Two shock absorbers end the swing of a robot's wrist, and something must hold them on the side of its body. Heights are from the pivot, and depths from the wrist's middle plane. The absorbers are upright, threaded M12 x 1 and 60 long, with 6 mm lock nuts. Their axes lie 26 mm to each side of the pivot at a depth of 52, and their lower ends must be adjustable around 9 mm up. The body's side face lies at 33. It has a groove 3 deep, from 39.9 to 56 mm up, and two M6 threads, 9 mm to each side and 48 up. A turning arm sweeps up to 35 mm high at depths of 34 to 44. Each absorber is pushed up with at most 1.6 kN, one at a time, at every cycle. The yearly need is 300.

The push is upward and stands 19 mm off the body's face, so the holder must neither slide up nor tilt. I saw a block from 40 x 20 mm flat bar in 6061-T6, mill it to 74 x 32 x 16 mm, then drill, tap and anodise it. Bar as bought varies by a few tenths in thickness and could jam in the 16.1 mm groove, so the height of 16 mm is milled to +0/-0.05 mm, measured after anodising.

The block sits 3 mm deep in the groove and bears on its upper wall, so the screws carry no shear. The 0.1 mm of play lies below, where no force acts. Tilting pulls on the M6 screws, which lie 8 mm under the upper edge. From the middle of the groove's wall the lever is 20.5 mm: 1,600 x 20.5 / 8 = 4.1 kN, which even one of them can hold.

A height of 16 mm gives each absorber 16 mm of thread, and the lock nut sits on top. The underside at 40 mm clears the turning arm by 5 mm. Beyond the threads there is 5 mm of metal at the ends and 4 mm at the outer face. The screws pass between the absorbers, with over 7 mm of metal to each thread.

The model, in CadQuery:

```python
"""Absorber holder."""

import cadquery as cq

M6_CLEAR = 6.6  # ISO 273
WRIST_HALF = 33
STOP_R = 26
ABSORBER_D = 12
ABSORBER_Y = 52
ABSORBERS = [(-STOP_R, ABSORBER_Y), (STOP_R, ABSORBER_Y)]
HOLDER_HALF = 37
HOLDER_Y = (WRIST_HALF - 3, 62)
HOLDER_Z = (40, 56)
HOLDER_SCREWS = [(x, sum(HOLDER_Z) / 2) for x in (-9, 9)]

result = (
    cq.Workplane("XY", origin=(0, HOLDER_Y[0], HOLDER_Z[0]))
    .box(
        2 * HOLDER_HALF,
        HOLDER_Y[1] - HOLDER_Y[0],
        HOLDER_Z[1] - HOLDER_Z[0],
        centered=(True, False, False),
    )
    # absorber bores, from the top
    .copyWorkplane(cq.Workplane("XY", origin=(0, 0, HOLDER_Z[1])))
    .pushPoints(ABSORBERS)
    .hole(ABSORBER_D)
    # clearance holes for the holder screws, along y
    .copyWorkplane(cq.Workplane("XZ", origin=(0, HOLDER_Y[0], 0)))
    .pushPoints(HOLDER_SCREWS)
    .hole(M6_CLEAR)
)
```
